Between a robot's wrist housing and its turning tool flange is a 1 mm gap that must be kept free of sanding dust and splashes, while eight screw heads beside it need covering yet must stay reachable for service. Taking the housing's flat end face as zero, that face runs from 89.3 to 94 mm in diameter; the flange has a bed 87 mm across from 1 to 14 mm, ending at a shoulder of 88 mm, with the countersunk M3 heads at 7.5 mm, sunk 0.6 mm. The flange turns a full turn each way at up to 180°/s, and 300 such seals are needed a year.

A closed ring of nitrile rubber does both jobs and needs no fastener. It is moulded with a bore of 85.8 mm and stretched 1.4% onto the 87 mm bed, where its own tension holds it. A fitter can roll it off to reach the screws.

The body is 2.6 mm thick and covers the bed from 2 to 14 mm, butting against the shoulder. From its front edge a lip 1.1 mm wide leans outward across the gap. As moulded it reaches 0.3 mm past the housing's end face, so once fitted it bends and wipes that face as the joint turns.

The lip's tip is moulded at 89.6 mm inside diameter and grows a little when stretched. It therefore runs on the flat face and not on the bevel inside 89.3 mm. The outward lip leaves an undercut behind it, but the rubber bends enough to come out of a two-part mould.

The part in build123d (millimetres):

```python
"""Seam band 20."""

import math
from types import SimpleNamespace
from build123d import *

SEAM_GAP = 1
MOUTH_PLAY = 0.15
GLAND_W = 2.2
FACE_RING = 1
FRICTION_FOIL = 0.2
LEAD_IN = 0.5
PITCH = {2.5: 0.45, 3: 0.5, 4: 0.7, 5: 0.8, 6: 1, 8: 1.25, 12: 1.75}
CLEAR = {2.5: 2.9, 3: 3.4, 4: 4.5, 5: 5.5, 6: 6.6, 8: 9, 12: 13.5}
HEAD = {2.5: 4.5, 3: 5.5, 4: 7, 5: 8.5, 6: 10, 8: 13, 12: 18}  # ISO 4762
SUNK_HEAD = 2.24  # ISO 10642, times the thread
SUNK_BELOW = 0.6  # a countersunk head under a round face
LENGTHS = (5, 6, 8, 10, 12, 16, 20, 25, 30, 35, 40, 45, 50)
BAND_T, BAND_STRETCH = 2, 0.6  # a band is moulded some 1% small
LIP_IN, LIP_W, LIP_H, LIP_PRESS = 1.2, 1.1, 2, 0.3  # its lip crosses the seam and wipes the other link
FLANGE_R = 44
BOARD_T, SPACER_H = 1.6, 3
PLUGS = {"in": "J1", "out": "J2", "motor": "J3", "brake": "J4", "encoder": "J5", "torque": "J6", "aux": "J7", "wrist": "J8"}
PLUG_PLACES = {"large": dict(zip(PLUGS, [(35, 100), (35, -100), (38, 0), (40, 38), (40, -38), (41, 152), (41, -152), (23, -139)])),  # radius, angle
               "small": dict(zip(PLUGS, [(24, 110), (24, -110), (26, 0), (26, 38), (26, -151), (26, 151), (15, -136)]))}
FUSE_PLACE = (18, -149)
HEXAGON_STANDOFF_MALE_M = 3  # both threads, major diameter
HEXAGON_STANDOFF_MALE_STUD = 6  # stud length


def circle(radius, count, z, start=0, down=False):
    return [Rot(0, 0, start + k * 360 / count) * Location((radius, 0, z), (180 * down, 0, 0)) for k in range(count)]


def around(radius, count, z):
    return [Rot(0, 0, (k + 0.5) * 360 / count) * Location((radius, 0, z), (0, 90, 0)) for k in range(count)]


def plain(places, d, depth, through=True, bore=None, sink=None, ream=False):
    """bore: diameter and depth of a counterbore; sink: diameter of a countersink."""
    return SimpleNamespace(places=places, d=d, depth=depth, through=through, bore=bore, sink=sink, ream=ream, pitch=None)


def tapped(places, m, depth, through=False, pitch=None):
    """depth: of the wall, or in a blind hole how far the screw goes in."""
    holes = plain(places, m, depth if through else math.ceil(2 * depth + 3 * PITCH[m]) / 2, through)
    holes.pitch = pitch or PITCH[m]
    return holes


def sunk(places, m, depth):
    return plain(places, CLEAR[m], depth, sink=SUNK_HEAD * m + 2 * SUNK_BELOW)


def dowelled(places, d, length, through=None):
    """The reamed holes on the two sides of a dowelled face. through: the wall, if the second hole passes it."""
    return (plain(places, d, length / 2, False, ream=True),
            plain([at * Rot(180, 0, 0) for at in places], d + 0.02, through or length / 2 + 0.5, bool(through), ream=True))


def screw_for(grip, m, hold=1.5):
    return min(length for length in LENGTHS if length >= grip + hold * m)


class Drive(SimpleNamespace):
    """The sizes of one cartridge, and the levels and hole patterns that follow from them."""

    def __init__(j, **sizes):
        super().__init__(**sizes)
        j.race_in, j.race_out, j.race_w = j.roller[0] / 2, j.roller[1] / 2, j.roller[2]
        j.shaft_r, j.ball_r, j.ball_w = j.ball[0] / 2, j.ball[1] / 2, j.ball[2]
        j.rim_top = SEAM_GAP + j.spigot_h
        j.race_low = -j.lip - j.race_w
        j.sensor_top = -j.lip - PILOT
        j.case_low = j.race_low - PILOT
        j.seat = j.case_low - j.bolt_m - 2
        j.hub_face = j.race_low - COLLAR - 1
        j.cup_face = j.hub_face - FRICTION_FOIL
        j.spline_top = j.cup_face - j.cup_h
        j.spline_low = j.spline_top - j.spline_w
        j.shield_low = j.spline_low - j.shield_t
        j.front_ball = j.spline_low - SHAFT_SEAL_W - 2
        j.boss_low = j.front_ball - j.ball_w - RING_GROOVE - RING_EDGE
        j.drum_top = j.boss_low - 0.5
        j.stack_top = j.drum_top - 1 + sizes.get("nested", 0)  # a wide rotor reaches over the end shield's boss
        j.stack_low = j.stack_top - j.stack
        j.rear_ball = j.stack_low - j.winding - 1
        j.motor_low = j.rear_ball - j.ball_w - SPRING_H - 2
        j.lead_z = j.rear_ball + j.lead_d / 2
        j.brake_low = j.motor_low - j.brake_h
        j.code_top, j.shaft_low = j.brake_low - 0.5, j.brake_low - 3
        j.hub_low, j.reader_low = j.motor_low - HUB_GAP - HUB_LENGTH, j.brake_low - READER_H
        j.sink_top, j.sink_low = j.rear_ball - 0.5, j.reader_low - SINK_GAP - j.sink_t
        j.sink_r, j.sink_room = j.motor_r + SINK_SKIRT, max(j.brake_r + SINK_GAP, j.motor_r - 1.5)
        j.board_z = j.sink_low - SPACER_H
        j.dish_r = j.spigot_r - j.rim_w
        j.web = j.sensor_top - GAUGE_ROOM
        j.tube_top, j.tube_low, j.tube_bore = j.sensor_top + 5, j.sink_low - 1, j.tube_r - j.tube_wall
        j.band_r = sizes.get("band_r", j.skin_r - BAND_T)
        j.cam_r, j.hub_seat, j.code_seat = j.circlip.d / 2, j.shaft_r - 0.5, j.shaft_r - 2
        j.shaft_top = j.spline_top + j.circlip.slot + j.circlip.edge
        j.tube_seal_z = j.shaft_top + 0.5
        j.tooth_tip = j.tooth_root + j.tooth_h
        j.spoke_groove = (j.hub_r - 0.1, j.rim_r + 0.1)
        j.motor = sizes.get("motor", j.size)

        # Grooves: the radius of the floor, the low and the high flank
        j.shaft_grooves = [(j.circlip.groove / 2, j.spline_top, j.spline_top + j.circlip.slot), (j.shaft_r - RING_DEPTH, j.front_ball, j.front_ball + RING_GROOVE)]
        j.hub_grooves = [(j.hub_seat - RING_DEPTH, j.hub_low - RING_GROOVE, j.hub_low)]
        j.shield_grooves = [(j.ball_r + RING_DEPTH, j.front_ball - j.ball_w - RING_GROOVE, j.front_ball - j.ball_w)]

        bolt_head, brake_head, rear_wall = j.bolt_m + 0.5, j.small_m + 0.5, j.rear_ball - j.motor_low
        gear_grip, reader_grip, reader_top = j.spline_w + 2 * j.shield_t, READER_H + REAR_PILOT - j.post_m - 0.5, j.brake_low + REAR_PILOT
        j.bolt_length = screw_for(-j.seat - bolt_head, j.bolt_m)
        j.case_length = max(length for length in LENGTHS if length <= -j.seat - brake_head - 0.5)
        j.spline_length = screw_for(gear_grip, j.gear_m)
        j.flange_length = screw_for(j.floor - j.sensor_top, j.bolt_m, 1.2)
        j.cup_length = sizes.get("cup_length", screw_for(j.boss_t + FRICTION_FOIL, j.gear_m, 1.25))
        j.brake_length = screw_for(j.brake_h - REAR_PILOT - brake_head, j.small_m)
        j.reader_length = screw_for(reader_grip, j.post_m)
        j.post_length, j.guard_length = (screw_for(BOARD_T + more, j.post_m) for more in (0, GUARD_T))

        bolts = lambda z: circle(j.bolt_r, j.bolts, z, 180 / j.bolts)
        keepers = lambda z: circle(j.bolt_r, 4, z)
        spline = lambda z: circle(j.spline_bolt_r, SPLINE_SCREWS, z, 180 / SPLINE_SCREWS, True)
        cup = lambda z: circle(j.boss_bolt_r, CUP_SCREWS, z, 180 / CUP_SCREWS, True)
        flange = lambda z: circle(j.flange_bolt_r, j.flange_screws, z, 180 / j.flange_screws)
        brake = lambda z: circle(j.brake_bolt_r, 3, z, 0, True)
        reader = lambda z: circle(j.reader_bolt_r, 3, z, 80, True)
        j.link_threads = tapped(bolts(j.seat), j.bolt_m, j.bolt_length + j.seat + bolt_head)
        j.case_bolts = plain(bolts(0), CLEAR[j.bolt_m], -j.case_low, bore=(HEAD[j.bolt_m] + 0.5, bolt_head))
        j.case_keepers = plain(keepers(0), CLEAR[j.small_m], -j.case_low, bore=(HEAD[j.small_m] + 0.5, -j.seat - j.case_length - 0.5))
        j.gear_bolts = plain(bolts(j.case_low), CLEAR[j.bolt_m], j.case_low - j.seat)
        j.gear_keepers = tapped(keepers(j.case_low), j.small_m, j.case_low - j.seat, True)
        j.gear_threads = tapped(spline(j.spline_top), j.gear_m, j.spline_length - gear_grip)
        j.spline_holes = plain(spline(j.spline_low), CLEAR[j.gear_m], j.spline_w)
        j.shield_holes = plain(spline(j.shield_low), CLEAR[j.gear_m], j.shield_t)
        j.motor_holes = plain(circle(j.spline_bolt_r, SPLINE_SCREWS, j.shield_low, 180 / SPLINE_SCREWS), CLEAR[j.gear_m], j.shield_t)
        j.motor_threads = tapped(brake(j.motor_low), j.small_m, rear_wall, True)
        j.motor_lead = plain([Location((j.motor_r, 0, j.lead_z), (0, 90, 0))], j.lead_d, j.motor_r - j.stator_r + j.stator_rim + 0.5)
        j.cup_holes = plain(cup(j.cup_face - j.boss_t), CLEAR[j.gear_m], j.boss_t)
        j.hub_threads = tapped(cup(j.hub_face), j.gear_m, j.web - j.hub_face, True)
        j.rim_threads = tapped(flange(j.sensor_top), j.bolt_m, j.flange_length - j.floor + j.sensor_top)
        j.flange_holes = plain(flange(j.floor), CLEAR[j.bolt_m], j.floor - j.sensor_top)
        j.gauge_lead = plain(circle(j.hub_r - 1.5, 1, j.floor, 90), GAUGE_LEAD_D, j.floor - j.sensor_top)
        j.post_thread = tapped(circle(j.tube_r + 7.5, 1, j.floor, -j.tie_turn), HEXAGON_STANDOFF_MALE_M, HEXAGON_STANDOFF_MALE_STUD)
        j.flange_pin = plain(circle((j.dish_r + FACE_RING + GLAND_W + j.spigot_r) / 2, 1, j.rim_top, 180 + 108 / j.bolts), j.pin_d, PIN_LENGTH / 2, False, ream=True)
        joint_depth = (j.rim_w + 0.3, True) if j.floor < j.spigot_h / 2 else (j.joint_length + SUNK_BELOW + j.spigot_r - j.band_r, False)
        j.joint_threads = tapped(around(j.spigot_r, j.bolts, j.rim_top - j.spigot_h / 2), j.joint_m, *joint_depth)  # one between each two notches
        j.joint_holes = sunk(around(j.band_r, j.bolts, j.rim_top - j.spigot_h / 2), j.joint_m, j.band_r - j.spigot_r + 0.3)
        j.link_pin = plain([at * Rot(180, 0, 0) for at in j.flange_pin.places], j.pin_d + 0.1, PIN_LENGTH / 2 + 0.5, False)
        j.brake_holes = plain(brake(reader_top), CLEAR[j.small_m], j.brake_h - REAR_PILOT, bore=(HEAD[j.small_m] + 0.5, brake_head))
        j.brake_threads = tapped(reader(reader_top), j.post_m, j.reader_length - reader_grip)
        j.reader_holes = plain(reader(j.reader_low), CLEAR[j.post_m], READER_H + REAR_PILOT, bore=(HEAD[j.post_m] + 0.5, j.post_m + 0.5))
        j.board_threads = tapped(circle(j.post_r, 3, j.board_z, 180, True), j.post_m, SPACER_H + j.sink_t, True)
        skirt = lambda r: around(r, 2, (j.sink_top + j.motor_low) / 2)
        j.sink_holes = plain(skirt(j.sink_r), CLEAR[j.post_m], SINK_SKIRT + 0.3, bore=(HEAD[j.post_m] + 0.5, SINK_SPOT))
        j.sink_threads = tapped(skirt(j.motor_r), j.post_m, SINK_SCREW_LENGTH + SINK_SPOT - SINK_SKIRT)

        # Notches, open to the outside: their angles, the radius that they reach in to, and their width
        j.bolt_notches = ([k * 360 / j.bolts for k in range(j.bolts)], j.bolt_r - HEAD[j.bolt_m] / 2 - 0.5, HEAD[j.bolt_m] + 1)
        j.lead_notches = ([-PLUG_PLACES[j.family][name][1] for name in ("brake", "encoder")], min(j.board_r, j.sink_room - 2), SINK_WINDOW)
        j.window_top = j.brake_low + SINK_WINDOW / 2
        j.fuse_pockets = circle(FUSE_PLACE[0], 1, j.sink_low, -FUSE_PLACE[1], True) if "wrist" in PLUG_PLACES[j.family] else []

        # Dowels: the holes that they are pressed into, and those that slide over them
        j.seat_pin, j.gear_pin = dowelled(circle(j.bolt_r, 1, j.seat, -360 / j.bolts), j.pin_d, PIN_LENGTH, j.case_low - j.seat)
        j.rim_pins, j.drive_pins = dowelled([circle(j.flange_bolt_r, 1, j.sensor_top, turn)[0] for turn in (90, 270 + 360 / j.flange_screws)], j.pin_d, PIN_LENGTH)
        j.brake_pin = plain(circle(j.brake_bolt_r, 1, j.motor_low, 180), REAR_PIN_D, REAR_PIN_LENGTH / 2, False, ream=True)
        j.magnet_pin, j.reader_pin = dowelled(circle(j.reader_bolt_r, 1, reader_top, 150, True), REAR_PIN_D, REAR_PIN_LENGTH)


PILOT, COLLAR, SPRING_H, SHAFT_SEAL_W, READER_H, GAUGE_ROOM, GAUGE_LEAD_D, PIN_LENGTH = 2, 3, 1.5, 4, 9.5, 1.5, 5, 10
REAR_PILOT, REAR_PIN_D, REAR_PIN_LENGTH = 1.5, 3, 8  # motor to brake, and brake to encoder reader
HUB_GAP = 1
HUB_LENGTH = 10
SINK_SKIRT, SINK_GAP, SINK_SPOT, SINK_SCREW_LENGTH, SINK_WINDOW = 2.5, 1, 0.4, 8, 14  # a heat sink; an encoder plug passes its windows
GUARD_T = 2
SPLINE_SCREWS = 12
CUP_SCREWS = 8
RING_GROOVE = 0.8
RING_DEPTH = 0.5
RING_EDGE = 1
CIRCLIP_22 = SimpleNamespace(d=22, t=1.2, groove=21, slot=1.3, edge=1.7, lug=4.2, lug_w=4, back=2.8, hole=2, gap=3.6, grams=1.5)  # DIN 471
SMALL = dict(family="small", metal=("aluminium 7075-T6", "aluminium"), ball=(25, 32, 4), ball_name="6705", ball_grams=8, circlip=CIRCLIP_22, encoder_grams=(22, 16, 29),
             steady=(20, 27, 4), steady_name="6704", steady_grams=6, tube_seal_r=16, tube_collar_r=10, tooth_root=13.5, tooth_h=1, hub_grams=14,
             shaft_seal_r=16, shaft_bore=9, tube_r=8.5, tube_wall=1, lip=5, small_m=3, brake_h=14, ring_r=20, reader_r=26.5, reader_bolt_r=23.2,
             sink_t=2.5, post_r=22.5, post_m=2.5, board_r=31, tie_turn=22, tie_h=7, bundle_r=2.8)
SIZE_20 = Drive(**SMALL, size=20, ratio=100, gear_nm=64, rated=40, peak=107, skin_r=47, band_r=FLANGE_R - 0.5, case_r=44, bolt_r=40, bolt_m=3, bolts=8, gear_r=36.5,
                roller=(50, 66, 8), neck_r=27.5, seal_r=31, spigot_r=40, spigot_h=13, rim_w=8, floor=5, joint_m=3, joint_length=8, pin_d=3,
                flange_bolt_r=22, flange_screws=12, hub_r=15.5, rim_r=19.3, spoke_w=6, spoke_t=2.4, spoke_fillet=1, window_corner=1.7,
                spline_r=35, spline_w=7.5, spline_bolt_r=31, gear_m=3, cup_h=21.3, pitch_r=25.4, boss_r=16.5, boss_bore=10, boss_bolt_r=13, boss_t=4, shield_t=3,
                stator_r=25, stack=18, gap_r=19, rotor_bore=15, winding=4, stator_rim=1.5, slots=18, poles=20, motor_r=27.7, lead_d=8,
                brake_r=26, brake_bolt_r=21, motor_nm=0.55, motor_amps=5, motor_rpm=3000, motor_grams=(130, 55), brake_nm=0.6,
                grams=dict(spline=130, cup=55, cam=70, race=80, brake=150))


def profile(*points):
    """A half section through (radius, z); a third number chamfers that corner, or rounds it if "round" follows."""
    corners = []
    for before, point, after in zip(points[-1:] + points[:-1], points, points[1:] + points[:1]):
        at = Vector(*point[:2])
        corners += [at + (Vector(*other[:2]) - at).normalized() * point[2] for other in (before, after)] if len(point) == 3 else [at]
    with BuildSketch(Plane.XZ) as sketch:
        with BuildLine():
            Polyline(*corners, close=True)
        make_face()
        for r, z, radius, _ in (point for point in points if "round" in point):
            fillet(sketch.vertices().sort_by_distance((r, z))[0], radius)
    return sketch.sketch


j = SIZE_20

bore, outer = j.band_r - BAND_STRETCH, j.band_r + BAND_T
tip = max(outer - LIP_IN, j.case_r + 2 * MOUTH_PLAY + LEAD_IN)
with BuildPart() as band:
    revolve(profile((bore, j.rim_top), (outer, j.rim_top), (outer, LIP_H), (bore + LIP_W, LIP_H), (tip + LIP_W, -LIP_PRESS), (tip, -LIP_PRESS), (bore, LIP_H)), Axis.Z)

result = band.part
```
